- The barrel of an air engraving pen: hand grip, air chamber and housing for hammer and valve.
- Datum: the nose's rear face, 15.4 mm across; positions run rearward.
- Nose: M13 × 0.75 inside, 16.5 mm deep.
- Hammer: 9.4 mm across, from -7.3 to 10.9 mm; slides 2.5 mm forward. Air escapes round it.
- Rubber ring, 5.5 × 3 mm, between 10.7 and 13.5 mm: the hammer's valve seat. Air behind it must not push it out.
- Valve seat: 5 mm long, corners 8.08 mm across, pressed in from behind to 30 mm.
- Stem: O-ring for a 9 mm bore, sliding between 38 and 42 mm; 10.8 mm step stops at 43.5 mm; M12 × 0.75 thread from 48.25 mm.
- Ring nut: same thread, 14 mm head seated at 71 mm.
- Chamber between valve and ring: about 0.9 cm³.
- 8 bar; 20 mm thick at most.
- 5,000 a year.

Everything inside is round and on one axis, so the barrel is turned from free-cutting steel bar, from both ends, then polished and chromed.

From the rear the bores step down: thread, 9 mm for the O-ring, 8 mm for the valve seat, 7 mm for the air. The first step is the stem's stop, and the last is the valve seat's shoulder. The 7 mm passage, 16.5 mm long, holds most of the 0.9 cm³. A cone ahead of the stop leads the O-ring into its bore.

At the front a 10.2 mm pocket leaves 0.4 mm round the hammer. The rubber ring springs into an 11.4 mm undercut at its floor, whose lip overlaps it by 0.6 mm a side.

The rear thread is 25 mm deep and starts 2.25 mm ahead of the stem's own.

The outside is 17 mm, tapering to 14 mm at the nut. Apart from the chamfered edges, the thinnest wall is 0.9 mm, at the relief of the nose thread. It lies on the exhaust side of the ring, so it carries no line pressure.

CAD program (CadQuery, mm):

```python
"""Body. Its front end is at z = 0 and z runs rearward; the nose's rear face, the brief's datum, is at z = 15."""

import cadquery as cq

EDGE = 0.3                                   # broken edges
PITCH, CREST, RELIEF = 0.75, 0.5, 1.5        # fine threads: pitch, depth of chamfer and relief, width of relief
NOSE_THREAD = 13
VALVE_THREAD = 12
JOINT_X = 44
NUT_X = 115
BODY_D, BODY_END_D, TAPER_L = 17, 14, 25
GRIP_D, STEP_L = 16, 5
SPIGOT_L = NOSE_THREAD + CREST + RELIEF
POCKET_D, POCKET_L = 10.2, 28.5              # takes the hammer
UNDERCUT_D, UNDERCUT_L = 11.4, 2.5           # its lip overlaps the rubber ring by 0.6 and pinches it to the pocket's floor
PASSAGE_D, SEAT_BORE, VALVE_BORE = 7, 8, 9   # from valve to rubber ring they hold 0.9 cm3, the charge of a blow
SEAT_Z, VALVE_Z, STOP_Z, VALVE_TAP_L = 45, 50.5, 58.5, 25
BODY_X = JOINT_X - SPIGOT_L
BODY_L = NUT_X - BODY_X


def threaded(d, z, length):
    """Rows of an outside thread that starts at z, with its chamfer, and ends in a relief."""
    root, way = d - 2 * CREST, 1 if length > 0 else -1
    return [(root, z), (d, z + way * CREST), (d, z + length - way * RELIEF), (root, z + length - way * RELIEF), (root, z + length)]


def tapped(d, z, depth):
    """Rows of an inside thread that is tapped from the rear face at z."""
    return [(d - PITCH, z - depth), (d, z - depth), (d, z)]


def section(rows):
    """The half section between an outline and the axis."""
    rows = [(0, rows[0][1])] + rows + [(0, rows[-1][1])]
    return cq.Workplane("XZ").polyline([(d / 2, z) for d, z in rows]).close()


def turned(rows):
    """The half section, revolved about the part's axis."""
    return section(rows).revolve(360, (0, 0, 0), (0, 1, 0))


BODY_FRONT = [*threaded(NOSE_THREAD, 0, SPIGOT_L), (GRIP_D - 2 * EDGE, SPIGOT_L), (GRIP_D, SPIGOT_L + EDGE),
              (GRIP_D, SPIGOT_L + STEP_L - EDGE), (BODY_D, SPIGOT_L + STEP_L + EDGE)]
BODY_REAR = [(BODY_D, BODY_L - TAPER_L), (BODY_END_D, BODY_L - EDGE), (BODY_END_D - 2 * EDGE, BODY_L)]
BODY_POCKET = [(POCKET_D + 2 * EDGE, 0), (POCKET_D, EDGE), (POCKET_D, POCKET_L)]
BODY_BORES = [(SEAT_BORE, SEAT_Z), (SEAT_BORE, VALVE_Z - 0.3), (VALVE_BORE, VALVE_Z)]
BODY_STOP = [(VALVE_BORE, STOP_Z - 1.2), (VALVE_BORE + 0.8, STOP_Z), (VALVE_THREAD - PITCH, STOP_Z)]   # leads the O-ring in

body = (
    turned(BODY_FRONT + BODY_REAR)
    .cut(turned(BODY_POCKET))
    .cut(turned([(UNDERCUT_D, POCKET_L - UNDERCUT_L), (UNDERCUT_D, POCKET_L)]))
    .cut(turned(BODY_BORES + BODY_STOP + tapped(VALVE_THREAD, BODY_L, VALVE_TAP_L)))
    .cut(cq.Workplane("XY").circle(PASSAGE_D / 2).extrude(BODY_L))
)

result = body
```
